This part closes the underside and sloping tail of a small tracked robot and carries its electrics. Datum: underside z = 0; y rearward from midway between the axles; x from the centreline; mm.
- Side plates: 1.5 thick, inner faces at x = ±49.5, with openings 10.3 long at y = -70, -25, 20 and 65.
- Tail: rises at 55° from y = 78; side openings 10.6 long, centred 32 up the slope.
- Front plate: y = -85 to -83.5, with bottom notches 10.3, 20.3 and 10.3 long at x = -34.5, 0 and 34.5.
- M3 standoffs at x = ±39, y = -33 and -5, and at x = ±42, y = 20.5.
- Upward-facing switch below z = 57: cut-out 19.2 x 13, depth 20.
- Motors reach down to z = 2.0. Two wall nuts end at z = 1.5 and mustn't turn.
- M3 accessories on the tail; 10 N payload; water must drain.
- 300 a year.

The motors leave only 2.0 mm above the underside, so the sheet must be thin. I take 1.2 mm stainless 304, which clears them by 0.8 mm and lies 0.3 mm under the nuts, close enough to stop them turning. Ten newtons in the middle of a 50 mm strip give (10 x 99 / 4) / (50 x 1.2² / 6) = 21 MPa.

The blank is laser cut, with tabs for its openings in the side and front plates, so the hull locates itself for welding. The tail folds up by 55°.

The switch needs a level seat. Rather than add a bracket, I cut a tongue 32 mm wide from the tail and fold it forward. Its top lies 31 mm above the underside, well below the limit. Reliefs 2 mm wide free the ends of its bend. The tongue is folded before the tail.

Four 4 mm holes near the corners drain the pan. Two slots in the tail take M3 accessories.

The model, in build123d:

```python
"""Floor."""

import math
from build123d import *

SHEET = 1.5
FLOOR_T = 1.2
HULL_X = 51  # outside of each side plate
WALL_X = HULL_X - SHEET  # its inside
RAKE = 35  # of windscreen, nose and tail, from upright
TAB_L = 10
M3_HOLE = 3.2  # accessory holes and slots, for M3 screws
M3_CLEAR = 3.4
FRONT_Y = -85  # face of the front plate
FLOOR_FRONT_TABS = [(-34.5, TAB_L), (0, 2 * TAB_L), (34.5, TAB_L)]  # middle, length
FLOOR_SIDE_TABS = [-70, -25, 20, 65]
FOLD_Y = 78  # where the undersides of floor and tail meet
FOLD_R = 1.5
FOLD_ANGLE = 90 - RAKE
FOLD_SETBACK = (FOLD_R + FLOOR_T) * math.tan(math.radians(FOLD_ANGLE / 2))
TAIL_L = 46
TAIL_TAB = 32  # middle, up the slope
TAIL_SLOTS, TAIL_SLOT_X, TAIL_SLOT_L = [32, 39], -18, 40
DECK_W, DECK_L = 32, 30  # a tongue of the tail, folded forward and level, carries the main switch inside the tub
DECK_FOLD = 33  # where its bend starts, up the slope
DECK_ANGLE = 180 - FOLD_ANGLE
RELIEF_W = 2  # on each side of the tongue
DRAIN_D = 4
DRAINS = [(x, y) for x in (-41, 41) for y in (-78, 68)]
BOARD_Y = -19
BOARD_HOLES = [(x, y) for x in (-39, 39) for y in (-14, 14)]
PACK_Y = 20.5
COVER_POST_X = 42
SWITCH_X, SWITCH_AT = 26, 17  # on the deck, forward of its bend
SWITCH_CUT = (19.2, 13)  # cut-out of a 21 x 15 rocker switch


def floor_pan():
    """The flat of the floor as far as its fold."""
    start, end = FRONT_Y + SHEET, FOLD_Y - FOLD_SETBACK
    with BuildSketch() as pan:
        with Locations((0, (start + end) / 2)):
            Rectangle(2 * WALL_X, end - start)
        with Locations(*[(0, y) for y in FLOOR_SIDE_TABS]):
            Rectangle(2 * HULL_X, TAB_L)
        for x, length in FLOOR_FRONT_TABS:
            with Locations((x, start)):
                Rectangle(length, 2 * SHEET)
        with Locations(*DRAINS):
            Circle(DRAIN_D / 2, mode=Mode.SUBTRACT)
        with Locations((0, BOARD_Y)):
            with Locations(*BOARD_HOLES):
                Circle(M3_CLEAR / 2, mode=Mode.SUBTRACT)
        with Locations((-COVER_POST_X, PACK_Y), (COVER_POST_X, PACK_Y)):  # for the battery cover's standoffs
            Circle(M3_CLEAR / 2, mode=Mode.SUBTRACT)
    return pan.sketch


def floor_tail():
    """The flat of the tail, with y measured up its slope."""
    with BuildSketch() as tail:
        with Locations((0, (FOLD_SETBACK + TAIL_L) / 2)):
            Rectangle(2 * WALL_X, TAIL_L - FOLD_SETBACK)
        with Locations((0, TAIL_TAB)):
            Rectangle(2 * HULL_X, TAB_L)
        with Locations(*[(TAIL_SLOT_X, s) for s in TAIL_SLOTS]):
            SlotOverall(TAIL_SLOT_L, M3_HOLE, mode=Mode.SUBTRACT)
        with Locations((SWITCH_X, TAIL_L)):  # where the deck is folded out, with a relief on each side
            Rectangle(DECK_W, 2 * (TAIL_L - DECK_FOLD), mode=Mode.SUBTRACT)
            with GridLocations(DECK_W + RELIEF_W, 0, 2, 1):
                SlotCenterToCenter(2 * (TAIL_L - DECK_FOLD + FLOOR_T), RELIEF_W, rotation=90, mode=Mode.SUBTRACT)
    return tail.sketch


def floor_deck():
    """The flat of the switch deck, with y measured from the end of its bend."""
    with BuildSketch() as deck:
        with Locations((SWITCH_X, DECK_L / 2)):
            Rectangle(DECK_W, DECK_L)
        fillet(deck.vertices().group_by(Axis.Y)[-1], 3)
        with Locations((SWITCH_X, SWITCH_AT)):
            Rectangle(*SWITCH_CUT, mode=Mode.SUBTRACT)
    return deck.sketch


TAIL_PLANE = Plane(Pos(0, FOLD_Y, 0) * Rot(FOLD_ANGLE, 0, 0))
DECK_BEND = TAIL_PLANE.location * Pos(0, DECK_FOLD, FOLD_R + FLOOR_T)
DECK_PLANE = Plane(DECK_BEND * Rot(DECK_ANGLE, 0, 0) * Pos(0, 0, -FOLD_R - FLOOR_T))

with BuildPart() as floor:
    extrude(floor_pan(), amount=FLOOR_T)
    extrude(TAIL_PLANE * floor_tail(), amount=FLOOR_T)
    extrude(DECK_PLANE * floor_deck(), amount=FLOOR_T)
    with BuildSketch(Plane.XZ.offset(FOLD_SETBACK - FOLD_Y)):
        with Locations((0, FLOOR_T / 2)):
            Rectangle(2 * WALL_X, FLOOR_T)
    revolve(axis=Axis((0, FOLD_Y - FOLD_SETBACK, FOLD_R + FLOOR_T), (1, 0, 0)), revolution_arc=FOLD_ANGLE)
    with BuildSketch(Plane(DECK_BEND * Rot(90, 0, 0))):
        with Locations((SWITCH_X, -FOLD_R - FLOOR_T / 2)):
            Rectangle(DECK_W, FLOOR_T)
    revolve(axis=Axis(DECK_BEND.position, (1, 0, 0)), revolution_arc=DECK_ANGLE)

result = floor.part
```
